A printed dose chart lies in the back of a hand-held dispenser. We need the cover that keeps it there and lets it be read. Users lift the cover with a fingernail, to change the chart or reach an adjuster behind it.

Heights z are from the handle's foot, depths y rearward from the tip's axis, in mm.

- Recess: floor at y 2.8, 26.6 wide, z 133.9 to 183.1. The lower end is a half circle, the top an arc of radius 58. The handle's back is at about y 6.
- Chart: 0.5 thick, 23.6 wide, z 140.8 to 181.5, flat on the floor. The lower end is an arc 6.5 high, the top an arc of radius 58; the corners are rounded to 1.2.
- Two openings in the floor, 4.6 wide: z 133.85 to 140.6, and 180.8 to 183.15. Behind their outer ends are ledges facing inward at y −2.5. Room inside ends at y −5.

It is wiped with water or 70% ethanol at 15 to 40 °C. Plan for 20,000 a year.

The chart must stay readable and the cover must come off without a tool. Clear PC does both: moulded in a polished tool it is transparent, and it is tough enough for snap arms.

The cover is a shallow tray with a 1.2 mm skin and 0.1 mm of play in the recess. Four lugs lie on the chart's side edges and two ribs stand under its lower end, so the chart needs no glue.

An arm at each end reaches through the floor. Its barb catches 0.4 mm behind the ledge. Bending a 1.1 mm arm that far over 5.3 mm strains it by 1.5 × 1.1 × 0.4/5.3² = 2.3%, which PC stands. The lower barb has a catch face of about 45°, so it lets go when lifted; the upper one is square. Both barbs lie outside the outline, so the tool needs no side cores.

A 6.2 × 1.8 mm slot below the chart takes the fingernail.

The part in CadQuery (millimetres):

```python
"""Chart holder."""

import math

import cadquery as cq

DRAFT = 0.6
CAP_R = 58
HOLDER, HOLDER_T, HOLDER_TOP, HOLDER_CROWN = (13.2, 183, 134, 13.2, 2.5), 1.2, 6.4, 45
CHART, CHART_T, CHART_Y = (11.8, 181.5, 140.8, 6.5, 1.2), 0.5, 2.8
NAIL_SLOT, NAIL_Z = (6.2, 1.8), 139.5
SNAP_W, SNAP_T, BARB, CATCH_Y = 4, 1, 0.55, -2.5


def level(y, x=0, z=0):
    """The plane at y, with x across and z up; it looks toward the front."""
    return cq.Workplane("XZ", origin=(x, y, z))


def rib(x0, x1, z0, z1, top, root):
    """A drafted bar along y, of that size at y = top. Subtracted, it is a pocket with its floor there."""
    spread = 2 * (root - top) * math.tan(math.radians(DRAFT))
    return (
        level(top, (x0 + x1) / 2, (z0 + z1) / 2)
        .rect(x1 - x0, z1 - z0)
        .workplane(offset=top - root)
        .rect(x1 - x0 + spread, z1 - z0 + spread)
        .loft()
    )


def pair(shape):
    return shape.mirror("YZ", union=True)


def across(points, width):
    """A side profile of (y, z) points, extruded evenly about x = 0."""
    return cq.Workplane("YZ").polyline(points).close().extrude(width / 2, both=True)


def shield(sizes, y, grow=0.0):
    """The outline of the holder at y, with its two top corners rounded."""
    half, top, bottom, drop, corner = sizes
    half, top, bottom, drop, corner = half + grow, top + grow, bottom - grow, drop + grow, corner + grow
    cap_z = top - half ** 2 / CAP_R / 2 - math.sqrt(CAP_R ** 2 - half ** 2)  # centre of the crown arc
    rise = math.sqrt((CAP_R - corner) ** 2 - (half - corner) ** 2)  # from there up to the corners' centres
    k = CAP_R / (CAP_R - corner)
    x, z = k * (half - corner), cap_z + k * rise
    return (
        level(y)
        .moveTo(-half, bottom + drop)
        .threePointArc((0, bottom), (half, bottom + drop))
        .lineTo(half, cap_z + rise)
        .tangentArcPoint((x, z), relative=False)
        .threePointArc((0, cap_z + CAP_R), (-x, z))
        .tangentArcPoint((-half, cap_z + rise), relative=False)
        .close()
        .val()
    )


def shield_prism(sizes, y0, y1, grow=0.0, taper=0.0):
    inset = (y1 - y0) * math.tan(math.radians(taper))
    return cq.Workplane(obj=cq.Solid.makeLoft([shield(sizes, y0, grow), shield(sizes, y1, grow - inset)]))


def holder_crown(inset):
    return cq.Workplane("XY", origin=(0, HOLDER_TOP - HOLDER_CROWN, 125)).circle(HOLDER_CROWN - inset).extrude(70)


half, top, bottom = HOLDER[:3]
hollow = shield_prism(HOLDER, CHART_Y, 8, grow=-HOLDER_T, taper=1).intersect(holder_crown(HOLDER_T))
for z in (155, 173):
    hollow = hollow.cut(pair(rib(half - 2.2, half, z, z + 5, CHART_Y + CHART_T, 7)))  # lugs on the chart's edge
hollow = hollow.cut(pair(rib(4, 5.2, bottom, CHART[2] + 0.35, CHART_Y, 7)))  # and under it

grips = level(HOLDER_TOP + 1)
for k in range(3):
    # a curved slot, 0.6 wide, through (0, low) and ending at x = +-reach
    reach, low, sag = 3.5 + k, bottom + 1.3 + 1.25 * k, 0.6 + 0.15 * k
    r = (reach ** 2 + sag ** 2) / (2 * sag)
    (xo, zo), (xi, zi) = [(reach * q / r, low + r - (r - sag) * q / r) for q in (r + 0.3, r - 0.3)]
    grips = (
        grips.moveTo(-xo, zo)
        .threePointArc((0, low - 0.3), (xo, zo))
        .tangentArcPoint((xi, zi), relative=False)
        .threePointArc((0, low + 0.3), (-xi, zi))
        .tangentArcPoint((-xo, zo), relative=False)
        .close()
    )
grips = grips.extrude(2).intersect(holder_crown(-0.25))

holder = (
    shield_prism(HOLDER, CHART_Y, 8, taper=1)
    .intersect(holder_crown(0))
    .faces(">Y")
    .edges()
    .fillet(0.9)
    .cut(hollow)
    .union(grips)
)
# a nail hooks under its edge
holder = holder.cut(level(HOLDER_TOP - HOLDER_T - 1.2, z=NAIL_Z).slot2D(*NAIL_SLOT).extrude(-3))
for z, out, ramp in ((bottom, -1, 0.5), (top, 1, 0)):  # snap arms: the lower one lets go when it is lifted
    arm = [
        (CHART_Y + 0.5, 0.01),
        (CATCH_Y - 0.05, 0.07),
        (CATCH_Y - 0.05 - ramp, BARB),
        (CATCH_Y - 0.75, BARB),
        (CATCH_Y - 1.7, -0.2),
        (CATCH_Y - 1.7, -SNAP_T),
        (CHART_Y + 0.5, -SNAP_T - 0.1),
    ]
    holder = holder.union(
        across([(y, z + out * dz) for y, dz in arm], SNAP_W).intersect(
            rib(-SNAP_W / 2 + 0.1, SNAP_W / 2 - 0.1, z - 2, z + 2, CATCH_Y - 2, 4)
        )
    )

result = holder
```
